- Two identical pieces of this kind form the hollow post that holds up a machine's control console. They meet in the post's middle plane and are welded together.
- The post's outline is that of the plate closing its top: 80 mm wide, 64 mm deep, corners cut by 15 mm at 45°. Each piece is half the depth.
- Datum: the flat top of a steel beam, to which the post is welded. The top plate's underside is 467 mm above it.
- A 10 mm cable conduit runs up inside.
- Load: a 250 N push on the console's screen, 0.63 m above the beam, so about 157 N·m at the foot of the whole post.
- Dry indoor hall, in full view of the operator.
- Quantity: 120 a year.

A closed eight-sided tube of this size is not a stock section, and it could not be folded in one piece without trapping the brake's tool. Half of it folds easily: four 45° bends, open at the back. Two such halves, turned to face each other, need only one part number and two straight seams.

I use 2 mm mild steel sheet, laser cut, bent to a 2 mm inside radius and powder coated after welding. The welded post has a section modulus of about 9,200 mm³ against a push from the front, so 157 N·m gives some 17 MPa. Thinner sheet would also carry it, but would be easier to burn through along the seams. The ends are plain square cuts, 467 mm apart, for welding to the beam and the top plate. The hollow leaves ample room for the conduit.

The model, in CadQuery:

```python
"""Post shell."""

import cadquery as cq

SHEET = 2
BEND_R = 2
TOP_Z = 755
TOP_H = 100
TABLE = TOP_Z + TOP_H
POST = (80, 64)
POST_CUT = 15
CONSOLE_Z = 1328
POST_CAP = 6


def chamfered(w, d, cut):
    return [(-w / 2, d), (-w / 2, cut), (cut - w / 2, 0), (w / 2 - cut, 0), (w / 2, cut), (w / 2, d)]


POST_CORNERS, POST_L = chamfered(POST[0], POST[1] / 2, POST_CUT), CONSOLE_Z - POST_CAP - TABLE

sheet = (
    cq.Workplane("XY")
    .polyline(POST_CORNERS)
    .close()
    .extrude(POST_L)
    .edges("|Z and (not >Y)")
    .fillet(BEND_R + SHEET)
    .faces("|Z or >Y")
    .shell(-SHEET)
)

result = sheet
```
